The top yoke closes the magnetic circuit of a three-phase transformer over its three limbs, and goes on last, when the coils are in place; 300 are needed a year. From the middle limb's axis the others stand at ±440 mm, and each limb is a stack of strips 215, 205, 190, 175, 155, 130, 100 and 65 mm wide, filling overall depths of 46, 79, 110, 133, 156, 177, 196 and 210 mm, with ends cut at 45°. It carries the limbs' full flux, 12.83 V a turn at 50 Hz, day and night in hot oil with little loss, between clamps 108 mm to either side of its mid-plane, and takes a copper earth strap of 25 × 0.46 mm from above, 300 mm left of the middle and 69 mm in front of the mid-plane.

The yoke is energised all year, so its loss counts every hour. I build it from 0.27 mm grain-oriented strip, which has low loss along its rolling direction.

Its eight packets repeat the limbs' widths and depths. Every limb strip then meets a yoke strip of its own width, and the flux need not cross between packets. The section is 35,675 mm², 96 % of it iron, which gives 12.83 / (222 × 0.0342) = 1.69 T.

The ends are mitred at 45° and a V-notch takes the middle limb, so the flux turns with little travel across the grain. The mitres shift from sheet to sheet, by 10 mm in six sheets, and then begin again; a joint in line would be an air gap through the whole stack. The program draws this shift only from packet to packet. Strips cut to it as drawn would leave joints in line through up to 46 mm of stack, so the cutting list must step the mitre sheet by sheet. Loose strips can also be laid in over the finished coils.

At about 220 kg and 0.9 W/kg the yoke loses 0.2 kW.

The earth strap is tucked 52 mm deep between two sheets.

CAD program (CadQuery, mm):

```python
"""Top yoke."""

import cadquery as cq

SQUEEZE = 0.8  # flat rubber is drawn at its free thickness and sits at this share of it
SKID_H = 76.2
PAN_T = 6.35
FLOOR = SKID_H + PAN_T
STEPS = [(215, 46), (205, 79), (190, 110), (175, 133), (155, 156), (130, 177), (100, 196), (65, 210)]  # strip width, stack depth
CORE_LAP = 10
LIMB_PITCH, WINDOW_H = 440, 620
YOKE_H = STEPS[0][0]
FOOT_T = 19.05
SOLE_T = 12
FOOT_Z = FLOOR + SOLE_T * SQUEEZE
FOOT_TOP = FOOT_Z + FOOT_T
BOARD = 3  # pressboard between core and frame, and between the phases
LOW_YOKE_Z = FOOT_TOP + BOARD + YOKE_H / 2
TOP_YOKE_Z = LOW_YOKE_Z + WINDOW_H + YOKE_H
LOW_CLAMP_H, TOP_CLAMP_H = 177.8, 152.4
STRAP_X, STRAP_Y = -300, 69
STRAP_W = 25
STRAP_T = 0.46
STRAP_DROP = 60
LV_H = 560
BLOCK_H = YOKE_H + 2 * BOARD - LOW_CLAMP_H  # the end rings lie one board off the yokes
END_RING_T = 19
SPACER_H = (WINDOW_H - LV_H) / 2 - BOARD - END_RING_T
LOW_RING_Z = FOOT_TOP + LOW_CLAMP_H + BLOCK_H
LV_Z = LOW_RING_Z + END_RING_T + SPACER_H
TOP_RING_Z = LV_Z + LV_H + SPACER_H
RING_TOP = TOP_RING_Z + END_RING_T
TOP_CLAMP_Z = RING_TOP + BLOCK_H
CLAMP_TOP = TOP_CLAMP_Z + TOP_CLAMP_H


def packets(strip):
    """strip gives a lamination's corners from half its width and its mitre's shift.

    The shift is drawn from packet to packet; in the core it goes from sheet to sheet."""
    half = cq.Workplane("XZ")
    done = 0
    for k, (width, depth) in enumerate(STEPS):
        packet = (
            cq.Workplane("XZ", origin=(0, -done / 2, 0))
            .polyline(strip(width / 2, k % 2 * CORE_LAP))
            .close()
            .extrude((depth - done) / 2)
        )
        half = packet if k == 0 else half.union(packet)
        done = depth
    return half.union(half.mirror("XZ"))


def make_bottom_yoke():
    p = LIMB_PITCH
    return packets(lambda w, s: [(-p - w - s, -w), (p + w + s, -w), (p - w + s, w), (w - s, w), (0, s), (s - w, w), (w - p - s, w)])


# the earth strap is tucked between two sheets
strap_slot = (
    cq.Workplane("XY", origin=(STRAP_X, -STRAP_Y - STRAP_T / 2, CLAMP_TOP - TOP_YOKE_Z))
    .rect(STRAP_W, STRAP_T)
    .extrude(-STRAP_DROP)
)

result = make_bottom_yoke().rotate((0, 0, 0), (1, 0, 0), 180).cut(strap_slot)
```
